A long foot key, one of 15 naturals in a radiating pedalboard. Lengths count from the line of its guide pins, positive toward the toe end; heights count from its underside.

- Hinge: a 20 mm wide spring leaf under the heel, with 4.8 mm screws at -665 and -628. The key starts no further back than -700.
- Neighbouring keys, 21 mm wide, lie 25.5 mm away, centre to centre, at -695.
- Guide pins: at least 28.4 mm between their faces; 2 mm pads go on both sides of the key.
- Upper stop: 27 mm up, from -15 to 15.
- Toe box front: outer face at -27, opening 29.6 mm high.
- Circuit board from +50; a sensor part is fixed to the key's end by a 2.9 mm screw, 9 mm up.
- Load: 300 N anywhere on the playing surface, held at -712 and at the key's tip, which lands on a felt that runs from -14 to 44.
- Played in shoes or socks; 6,000 a year.

Feet need a tall, smooth key, yet its far end must pass a low opening and stop at 27 mm. So the key is 42 mm high along the playing length and steps down to 27 mm at -36, which is 9 mm before the box front. The thin end clears the opening by 2.6 mm.

Width is set at the heel, where the keys crowd together: 24 mm leaves 3 mm to the next key. With both pads it measures 28 mm between the pins.

Maple wears well under shoes and holds screws. With the grain along the key, 300 N at mid-span gives about 8 MPa. The upper long edges and the nose are rounded to 6 mm, so a sliding foot does not catch.

The blank is planed, sawn to 737 mm, stepped and rounded on a router, and drilled in a jig. The pilots are 3.4 and 2 mm, about 0.7 of the screw diameters, so the wood does not split. Lacquer finishes it.

The part in OpenSCAD (millimetres):

```openscad
// Natural key.

$fn = 96;

NATURAL_W = 24;
NATURAL_H = 42;
NATURAL_EDGE = 6;
NOSE = -36;
LEVER_H = 27;
KEY_HEEL = -695;
KEY_TIP = 42;
KEY_PILOT = [3.4, 22];  // diameter, depth
TIP_PILOT = [2, 19];
HOLDER_SCREW_Z = 9;
KEY_SCREWS = [-665, -628];

eps = 0.01;

module key_holes() {
    for (y = KEY_SCREWS)
        translate([0, y, -eps])
            cylinder(d = KEY_PILOT[0], h = KEY_PILOT[1] + eps);
}

module tip_hole() {
    translate([0, KEY_TIP + eps, HOLDER_SCREW_Z])
        rotate([90, 0, 0])
            cylinder(d = TIP_PILOT[0], h = TIP_PILOT[1] + eps);
}

// Section across the key, with both long top edges rounded.
module front_profile() {
    hull() {
        translate([-NATURAL_W / 2, 0])
            square([NATURAL_W, NATURAL_H - NATURAL_EDGE]);
        for (side = [-1, 1])
            translate([side * (NATURAL_W / 2 - NATURAL_EDGE), NATURAL_H - NATURAL_EDGE])
                circle(r = NATURAL_EDGE);
    }
}

// Section along the key: the low lever and the raised part with its round nose.
module side_profile() {
    translate([KEY_HEEL, 0])
        square([KEY_TIP - KEY_HEEL, LEVER_H]);
    hull() {
        translate([KEY_HEEL, 0]) {
            square([NOSE - KEY_HEEL, NATURAL_H - NATURAL_EDGE]);
            square([NOSE - NATURAL_EDGE - KEY_HEEL, NATURAL_H]);
        }
        translate([NOSE - NATURAL_EDGE, NATURAL_H - NATURAL_EDGE])
            circle(r = NATURAL_EDGE);
    }
}

module key() {
    difference() {
        intersection() {
            translate([0, KEY_TIP + 1, 0])
                rotate([90, 0, 0])
                    linear_extrude(height = KEY_TIP - KEY_HEEL + 2)
                        front_profile();
            rotate([90, 0, 90])
                linear_extrude(height = NATURAL_W + 2, center = true)
                    side_profile();
        }
        key_holes();
        tip_hole();
    }
}

key();
```
